A soldering robot dips its tip, at up to 450 °C, into a small box where an air jet blows off old solder. The box needs a top that also carries the jet's nozzle. Datum: centre of the box, y toward its open back.

- Box: 51 x 76 mm, front corners of 20 mm radius, M3 threads at (±20, 8). The well inside is 30 mm wide and starts at y = -35.
- The tip comes down at (8, -27) to 3 mm below the box's rim, and its point needs 5 mm free all round.
- Nozzle: a 4 mm stainless tube at (20, 28), reaching 7 mm into an air bore of the box. A rubber ring round it, in a 6.4 mm recess, must be kept in. The nozzle must not turn.
- Hot solder and flux spatter daily.

Hot spatter lands on the lid, and the nozzle must never turn out of line with the tip. So the lid is 304 stainless, and the stainless tube is silver-soldered into it.

It's a flat laser-cut plate, 3.04 mm thick, tumbled afterwards. The outline follows the box.

The opening is as wide as the well and runs from y = -35 to 23, with 12 mm corners. That leaves 5.6 mm from the tip's point to the nearest edge, and a closed bridge at the back that ties the two sides together.

The nozzle's hole is 4.2 mm, close enough for solder to fill. It is smaller than the ring's recess below, so the lid holds the ring in place. The two screws sit in the side strips, with more than 3 mm of metal on both sides of each hole.

CAD program (CadQuery, mm):

```python
"""Cleaner lid."""

import cadquery as cq

SIDES = (-1, 1)
CLEAR = {3: 3.4, 4: 4.5, 5: 5.5, 6: 6.6}
STRAP_T = 3.04
CLEANER_W = 51
CLEANER_D = 76
CLEANER_R = 20
LID_SCREWS = [(s * 20, 8) for s in SIDES]
WELL_W, WELL_D, WELL_R = 30, 70, 12
NOZZLE_AT = (20, 28)
NOZZLE_D = 4


def oblong(x0, x1, y0, y1, r, height):
    return (
        cq.Workplane("XY", origin=((x0 + x1) / 2, (y0 + y1) / 2, 0))
        .rect(abs(x1 - x0), abs(y1 - y0))
        .extrude(height)
        .edges("|Z")
        .fillet(r)
    )


def cleaner_outline(height):
    return (
        cq.Workplane("XY")
        .rect(CLEANER_W, CLEANER_D)
        .extrude(height)
        .edges("|Z").edges("<Y")
        .fillet(CLEANER_R)
        .edges("|Z").edges(">Y")
        .fillet(1)
    )


lid = (
    cleaner_outline(STRAP_T)
    .cut(oblong(-WELL_W / 2, WELL_W / 2, -WELL_D / 2, 23, WELL_R, STRAP_T))
    .faces(">Z").workplane(origin=(0, 0, 0))
    .pushPoints(LID_SCREWS)
    .hole(CLEAR[3])
    .faces(">Z").workplane(origin=(0, 0, 0))
    .pushPoints([NOZZLE_AT])
    .hole(NOZZLE_D + 0.2)
)

result = lid
```
